This part joins a bought flange bearing to the frame of a rail cart. All positions are from the axle's centre.

**Frame side:** a 200 mm square pad, 12 mm thick, with four M12 threads on a 135 mm square. A 90 mm wide slot runs up from its lower edge and ends in a half round about the centre. The axle comes in through it from below.

**Bearing side:** a round flange of 160 mm, with a spigot 105 mm across and 12 mm long. Four 16 mm holes lie on a 132 mm circle, straight above, below and beside the centre. The bolts' heads sit 31 mm above the flange's mounting face.

The axle is 55 mm thick where it passes. Up to 20 kN push the bearing upward, and bolts alone shouldn't carry that. We use 120 a year.

The 20 kN should go into the frame by contact, so the back carries a round pilot of 89.9 mm, 5 mm high, that bears in the top of the pad's slot. Less its chamfer, 4.5 mm x 89.9 mm takes 49 MPa, which S235 bears easily.

The blank is laser cut from 20 mm plate. Milling leaves a 175 mm square, 15 mm thick, with the pilot behind it. The front has a 105 mm seat, 13 mm deep, so the 12 mm spigot never bottoms. A 70 mm bore clears the axle by 7.5 mm all round.

The frame bolts go through 13.5 mm holes in the corners, outside the bearing's round flange, where a 24 mm washer still clears it by 3.5 mm. The bearing bolts are M14, tapped right through. The 15 mm plate gives them a full diameter of thread, and an M14 x 45 uses 14 mm of it.

CAD program (CadQuery, mm):

```python
"""Bearing carrier."""

import math
import cadquery as cq

SIDES = (-1, 1)
CLEAR = {3: 3.4, 4: 4.5, 5: 5.5, 6: 6.6, 8: 9, 10: 11, 12: 13.5, 14: 15.5, 16: 17.5}


def grid(dx, dy, x=0, y=0):
    """Four places, dx by dy apart, about (x, y)."""
    return [(x + i * dx / 2, y + j * dy / 2) for i in SIDES for j in SIDES]


def ring(d, count, start=0):
    """Places on a bolt circle."""
    turns = [math.radians(start + 360 * k / count) for k in range(count)]
    return [(d / 2 * math.cos(a), d / 2 * math.sin(a)) for a in turns]


CARRIER = 175
CARRIER_R = 12
CARRIER_T = 15
CARRIER_PITCH = 135
CARRIER_BOLTS = grid(CARRIER_PITCH, CARRIER_PITCH)
PILOT_D, PILOT_PLAY, PILOT_H, CARRIER_BORE, CARRIER_SEAT = 90, 0.1, 5, 70, 13  # the carrier's pilot bears in the top of its pad's slot
UNIT_PCD = 132
UNIT_SPIGOT = 105
UNIT_BOLTS = ring(UNIT_PCD, 4)

pilot = (
    cq.Workplane("XY")
    .circle((PILOT_D - PILOT_PLAY) / 2)
    .extrude(-PILOT_H)
    .faces("<Z")
    .chamfer(0.5)
)

carrier = (
    cq.Workplane("XY")
    .rect(CARRIER, CARRIER)
    .extrude(CARRIER_T)
    .edges("|Z")
    .fillet(CARRIER_R)
    .union(pilot)
    .faces(">Z")
    .workplane(origin=(0, 0, CARRIER_T))
    .cboreHole(CARRIER_BORE, UNIT_SPIGOT, CARRIER_SEAT)
    .faces(">Z")
    .edges(cq.selectors.RadiusNthSelector(-1))
    .chamfer(0.5)
    .faces(">Z")
    .workplane(origin=(0, 0, CARRIER_T))
    .pushPoints(CARRIER_BOLTS)
    .hole(CLEAR[12])
    .faces(">Z")
    .workplane(origin=(0, 0, CARRIER_T))
    .pushPoints(UNIT_BOLTS)
    .hole(14)
)

result = carrier
```
